At each arm tip of a drone a metal pod holds the motor on one face and is open on the other; this cover closes it round a camera. The datum is where motor axis and arm axis cross, x outward along the arm and z toward the motor, in mm. The pod's rim lies at z 0 from x -18.6 to 13, 16.4 to each side from x -12 outward and 13.8 at x -18, with M2 threads at x -10.5, y ±11.8. Inward of x -18.6 the pod's collar for the arm goes on below the rim to z -9.8; its face leans 2 degrees toward the arm on the way down, and shuts the cover's open end. The camera's 10 mm barrel points along -z to z -12.5, and its 11 mm square body ends at z -6.5. A clear lamp lens, 10 deep below z 0, butts on at x 13; its lip reaches 2.6 inward, 1.6 inside the outline, has a window of 1.1 x 5.2 at x 12, and must be held without screws of its own. We build 8,000 a year.

The cover carries the pod's outline on down to z -10, flush with the lens, as a PC-ABS moulding with 1.5 mm walls. That wall fits outside the lens's lip, and leaves 2 mm between the camera's body and the floor. The barrel passes a 10.4 mm hole with a low collar round it.

A tooth, 0.9 x 5 mm and 1 mm high, stands on the floor at x 12 and drops into the lip's window with 0.12 mm of play all round. So closing the cover also locks the lens, and two M2 screws hold both.

The screws sit in wells that run up to 1.3 mm from the seam. Their heads are sunk, short screws reach the pod's threads, and the bosses stand on the pod's own. All of it draws in one direction, with pins in the cavity for the wells, so the mould needs no slides.

The part in build123d (millimetres):

```python
"""Pod cover."""

import functools
import math
from build123d import *

DRAFT = 1  # degrees
CLEAR = {1.6: 1.8, 2: 2.3, 2.2: 2.5, 2.5: 2.8, 3: 3.3}  # clearance holes
HEAD_WELL = 4.5
SIDES = (1, -1)  # left, right
COLLAR_X = (-34, -19)
POD_WALL = 1.5
LENS_X = 13
POD_ROWS = [(-27, 9, 8.8, 8.8, 7.6, 7.6), (-18, 13.8, 9, 9.9, 5, 6), (-12, 16.4, 9, 10, 2.6, 4), (LENS_X, 16.4, 9, 10, 2.6, 4)]  # x, half width, above, below, their corners
POD_SCREWS = [(-10.5, s * 11.8) for s in SIDES]
FISHEYE_D = 10
X, Y, Z = Vector(1, 0, 0), Vector(0, 1, 0), Vector(0, 0, 1)
BASE = (Align.CENTER, Align.CENTER, Align.MIN)
CUT, KEEP = Mode.SUBTRACT, Mode.INTERSECT
SIDE = Plane((0, 0, 0), x_dir=X, z_dir=-Y)  # sketches in x and z


def slope(depth, degrees=DRAFT):
    return depth * math.tan(math.radians(degrees))


def both_sides(half):
    """A symmetric run of corners from those with a positive first figure."""
    return [*half, *[(-p[0], *p[1:]) for p in reversed(half) if p[0]]]


def anticlockwise(corners):
    area = sum(a[0] * b[1] - a[1] * b[0] for a, b in zip(corners, [*corners[1:], corners[0]]))
    return [c[:2] for c in (corners if area > 0 else reversed(corners))]


def outline(corners, radius=0, on=Plane.XY):
    """A polygon with round corners; a corner's third figure is its own radius."""
    with BuildSketch() as sketch:
        Polygon(*anticlockwise(corners), align=None)
        for c in corners:
            if r := c[2] if len(c) > 2 else radius:
                fillet(sketch.vertices().sort_by_distance((*c[:2], 0))[0], r)
    return on * sketch.sketch


def panel(xs, ys, radius=0, on=Plane.XY):
    return outline([(xs[0], ys[0]), (xs[1], ys[0]), (xs[1], ys[1]), (xs[0], ys[1])], radius, on)


def belted(circles, on=Plane.XY):
    """The outline of a belt round circles (x, y, radius), taken anticlockwise."""
    runs = []
    for (x, y, r), (u, v, s) in zip(circles, [*circles[1:], circles[0]]):
        out = math.atan2(v - y, u - x) - math.acos((r - s) / math.hypot(u - x, v - y))
        runs.append([(x + r * math.cos(out), y + r * math.sin(out)), (u + s * math.cos(out), v + s * math.sin(out))])
    with BuildSketch() as sketch:
        with BuildLine():
            for (a, b), (c, _) in zip(runs, [*runs[1:], runs[0]]):
                Line(a, b)
                TangentArc(b, c, tangent=Vector(b) - Vector(a))
        make_face()
    return on * sketch.sketch


def level(z):
    return Plane.XY.offset(z)


def across(x):
    """Sketches in y and z."""
    return Plane.YZ.offset(x)


def posts(places, way, d, length, draft=0, mode=Mode.ADD):
    """Round bosses or holes that start at these places and narrow by the draft."""
    with Locations(*[Plane(Vector(p), z_dir=way) for p in places]):
        if draft:
            Cone(d / 2, d / 2 - slope(length, draft), length, align=BASE, mode=mode)
        else:
            Cylinder(d / 2, length, align=BASE, mode=mode)


def holes(places, way, d, depth, draft=0):
    posts(places, way, d, depth, draft, CUT)


def at_z(points, z):
    return [(x, y, z) for x, y in points]


def pod_section(row, inset=0):
    x, half, above, below, top_r, low_r = row
    half, lean = half - inset, 0.7
    corners = [(half - lean, inset - below, max(low_r - inset, 0.6)), (half, 0, 0), (half - lean, above - inset, max(top_r - inset, 0.6))]
    return outline(both_sides(corners), on=across(x))


@functools.cache
def pod_body(inset=0):
    rows = [list(r) for r in POD_ROWS]
    if inset:  # the room begins behind the collar and runs out at the lens
        rows[0] = [COLLAR_X[1] - 1, 12.2, *rows[1][2:]]
        rows[1][1] -= 0.4
        rows[-1][0] += 1
    with BuildPart() as body:
        loft([pod_section(r, inset) for r in rows], ruled=True)
        if inset:
            add(pod_seam(top=20), mode=KEEP)
    return body.part


def pod_seam(play=0, top=0):
    """What lies on the cover's side of the seam."""
    x = COLLAR_X[1] + 0.4 + play
    with BuildPart() as side:
        extrude(outline([(x + slope(top, 2), top), (x - slope(20, 2), -20), (LENS_X + 5, -20), (LENS_X + 5, top)], on=SIDE), amount=20, both=True)
    return side.part


POD_SEAM_SEAT = -1.3
TOOTH_X = LENS_X - 1
TOOTH = (0.9, 5, 1)


def tooth_plan(play=0):
    """On the cover's floor."""
    x, y = TOOTH[0] / 2 + play, TOOTH[1] / 2 + play
    return panel((TOOTH_X - x, TOOTH_X + x), (-y, y), 0.3, level(POD_WALL - POD_ROWS[-1][3]))


floor = -POD_ROWS[-1][3]
with BuildPart() as part:
    add(pod_body())
    add(pod_body(POD_WALL), mode=CUT)
    with BuildPart(mode=Mode.PRIVATE) as bosses:
        for x, y in POD_SCREWS:
            extrude(belted([(x, y, HEAD_WELL / 2 + 1), (x, math.copysign(15, y), 2)]), amount=floor, taper=-DRAFT)
        add(pod_body(POD_WALL / 2), mode=KEEP)
    add(bosses.part)
    add(pod_seam(0.1), mode=KEEP)
    posts([(0, 0, floor + 0.5)], -Z, FISHEYE_D + 6, 1.7, 35)
    holes([(0, 0, floor - 2)], Z, FISHEYE_D + 0.4, 4)
    extrude(tooth_plan(), amount=TOOTH[2], taper=2)
    holes(at_z(POD_SCREWS, 0), -Z, CLEAR[2], 2)
    holes(at_z(POD_SCREWS, POD_SEAM_SEAT), -Z, HEAD_WELL - 0.2, 10, -DRAFT)

result = part.part
```
